The central gear of a 5:1 planetary stage takes the motor's torque from a hub and shares it among three planets. Take z = 0 at the front of its teeth.

The planets have 36 teeth, module 1, 20 degrees, and run on a 30 mm centre distance, their faces from z = 1 to 23. The sun needs 24 teeth. The hub's front face is at z = 24. It is steel left soft at the nose, 30 mm outside, with an 18 mm ground bore 24.5 mm deep. The gear must stay in it for life, true to its axis, and should not need clocking.

Peak torque is 70 N m, with 1.9 kN at each mesh. Speed is 3,000 rpm, in grease. We have no flank grinder, so any such work is bought. Quantity: 1,500 a year.

Each tooth meets all three planets in turn, so the flanks need a hard case. The gear is turned from 16MnCr5, hobbed, case-hardened, and its flanks are ground by an outside gear grinder. Teeth 24 mm wide overlap the planets by 1 mm at each end.

The shank does two jobs in two places. Its ground end, 18.04 mm, centres the gear and grips. Over 13 mm the 0.04 mm press gives about 146 MPa, which holds 0.12 × 146 × π × 18² × 13 / 2 = 116 N m, above the 70 needed.

Behind the teeth, a hard straight knurl 18.08 mm across and 6 mm long cuts its own splines in the softer hub, at any angle. That is a second hold against shock. The 2 mm groove ahead of it catches the chips. The shank is 24 mm long and stops 0.5 mm short of the seat's end.

The part in CadQuery (millimetres):

```python
"""Sun gear."""

import math
import cadquery as cq

EDGE = 0.3  # broken edges
LEAD = 0.5  # lead-in of bores, spigots and journals
RELIEF_W, RELIEF_RAMP, RELIEF_DEPTH, RELIEF_R = 2.5, 1.1, 0.3, 0.6  # DIN 509 E run-out at a ground shoulder
MODULE, PRESSURE_ANGLE = 1, 20
SUN_TEETH = 24
ROOT_R = 0.25
SUN_W = 24
SUN_TIP_D = MODULE * (SUN_TEETH + 2)
SUN_SEAT_D, SUN_PRESS, SUN_SHANK_L = 18, 0.04, 24  # the ground end of the shank centres it, and alone grips with 116 N m
KNURL_D, KNURL_L = 18.08, 6  # hard straight knurl behind the teeth: it cuts its own splines in the hub, at any angle
KNURL_FROM, CHIP_GROOVE_W = SUN_W + RELIEF_W, 2  # the groove ahead of the knurl takes its chips


def polar(radius, angle):
    return radius * math.cos(math.radians(angle)), radius * math.sin(math.radians(angle))


def gap_flank(teeth, steps=2):
    """(radius, degrees from the gap's middle) along the involute flank of a tooth gap, from tip to root."""
    pitch_r = MODULE * teeth / 2
    base_r = pitch_r * math.cos(math.radians(PRESSURE_ANGLE))

    def involute(r):
        angle = math.acos(min(base_r / r, 1))
        return math.tan(angle) - angle

    tip_r, root_r = pitch_r + 1.15 * MODULE, pitch_r - 1.25 * MODULE
    radii = [tip_r + (root_r - tip_r) * k / steps for k in range(steps + 1)]
    half = math.pi * MODULE / 2 / 2 / pitch_r
    return [(r, math.degrees(half + involute(r) - involute(pitch_r))) for r in radii]


def tooth_gaps(teeth, start, width):
    """All gaps of a gear; the first lies at the angle start."""
    flank = gap_flank(teeth, steps=6)
    left, right = ([polar(r, side * a) for r, a in flank] for side in (1, -1))
    gap = (
        cq.Workplane("XY")
        .moveTo(*left[0])
        .threePointArc(left[2], left[4])
        .threePointArc(left[5], left[6])
        .lineTo(*right[6])
        .threePointArc(right[5], right[4])
        .threePointArc(right[2], right[0])
        .close()
        .extrude(width)
        .edges("|Z").edges("<X").fillet(ROOT_R)
        .val()
    )
    return cq.Workplane("XY").polarArray(0, start, 360, teeth).eachpoint(lambda loc: gap.moved(loc))


shank_d, knurl_to, end_z = SUN_SEAT_D + SUN_PRESS, KNURL_FROM + KNURL_L, SUN_W + SUN_SHANK_L
floor_d = KNURL_D - 2 * RELIEF_DEPTH

sun = (
    cq.Workplane("XZ")
    .lineTo(SUN_TIP_D / 2 - LEAD, 0)
    .lineTo(SUN_TIP_D / 2, LEAD)
    .lineTo(SUN_TIP_D / 2, SUN_W - EDGE)
    .lineTo(SUN_TIP_D / 2 - EDGE, SUN_W)
    .lineTo(floor_d / 2 + RELIEF_R, SUN_W)
    .tangentArcPoint((floor_d / 2, SUN_W + RELIEF_R), relative=False)
    .lineTo(floor_d / 2, KNURL_FROM - RELIEF_RAMP)
    .lineTo(KNURL_D / 2, KNURL_FROM)
    .lineTo(KNURL_D / 2, knurl_to)
    .lineTo(floor_d / 2, knurl_to)
    .lineTo(floor_d / 2, knurl_to + CHIP_GROOVE_W)
    .lineTo(shank_d / 2, knurl_to + CHIP_GROOVE_W)
    .lineTo(shank_d / 2, end_z - LEAD)
    .lineTo(shank_d / 2 - LEAD, end_z)
    .lineTo(0, end_z)
    .close()
    .revolve(360, (0, 0, 0), (0, 1, 0))
    .cut(tooth_gaps(SUN_TEETH, 180 / SUN_TEETH, SUN_W))
)

result = sun
```
